Behind a trolley's rear legs, two level arms carry a control box. They need something to start from that spans the legs. Datum: the trolley's centre line and the arms' axis height.

- Legs: 25 mm tubes at 187.5 mm each side, each with two M5 through bolts, 25 mm above and below the datum.
- Arms: 20 x 20 mm, butting on the rear face at 56 mm each side. Each is held by an M5 countersunk screw on its axis, put in from the front, and by a bracket above it, whose M5 screw comes from the rear at 28 mm height. The bracket reaches 38 mm up.
- A cable clip: M5 from the front, 138 mm toward the near side, 28 mm up.

Someone may press the box's stop button with 200 N, 112.5 mm behind the rear face and 43 mm to the near side. Hands touch all edges; daily wiping. 80 a year.

A flat plate across both legs answers this without welding: 400 x 76 x 5 mm in 5052, laser-cut and polished. It ends flush with the legs' outsides, and its height just covers the brackets.

The button's load twists it. The near arm takes 177 N and 20 N m, and about 14 N m of the twist goes to the near leg. The shear is 3 x 13,800 / (76 x 25) = 22 MPa, so 5 mm is ample. It also gives M5 threads a full 5 mm of length.

The leg bolts have 5.5 mm clearance holes. The bracket and clip holes are tapped, so they need no nuts. The arms' two holes are countersunk from the front, which leaves those heads flush. Because hands reach every edge, both outlines are chamfered 0.4 mm.

The part in build123d (millimetres):

```python
"""Post plate. Its top face looks forward; x runs toward the near side."""

from build123d import *

CLEAR = {2: 2.4, 3: 3.4, 4: 4.5, 5: 5.5}  # ISO 273 medium
SINK = 11.2  # ISO 10642 M5 head
BREAK = 0.4  # chamfer on cut edges that a hand meets
PLATE_T = 5  # thickness
LEG_Y = 187.5
PROFILE = 20
BRACKET = (28, 18)
ARM_Z = 667
ARM_Y = 56
POST_PLATE = (400, 76)
POST_BOLTS = (ARM_Z - 25, ARM_Z + 25)
POST_CLIP = (-138, 28)  # across the trolley, here with minus toward the near side, and height over the arms' axis
SIDES = (-1, 1)


def outlines(plate):
    """The outer edges of both faces of a flat piece."""
    faces = plate.faces().sort_by(Axis.Z)
    return faces[0].outer_wire().edges() + faces[-1].outer_wire().edges()


POST_PLATE_BOLTS = [(s * LEG_Y, z - ARM_Z) for s in SIDES for z in POST_BOLTS]
POST_PLATE_BRACKETS = [(s * ARM_Y, PROFILE / 2 + BRACKET[1]) for s in SIDES]

with BuildPart() as plate:
    with BuildSketch():
        RectangleRounded(*POST_PLATE, 2)
    extrude(amount=PLATE_T)
    chamfer(outlines(plate), BREAK)
    with Locations(*POST_PLATE_BOLTS):
        Hole(CLEAR[5] / 2)
    with Locations(*POST_PLATE_BRACKETS, (-POST_CLIP[0], POST_CLIP[1])):
        Hole(5 / 2)  # M5
    with Locations(*[(s * ARM_Y, 0, PLATE_T) for s in SIDES]):
        CounterSinkHole(CLEAR[5] / 2, SINK / 2, counter_sink_angle=90)

result = plate.part
```
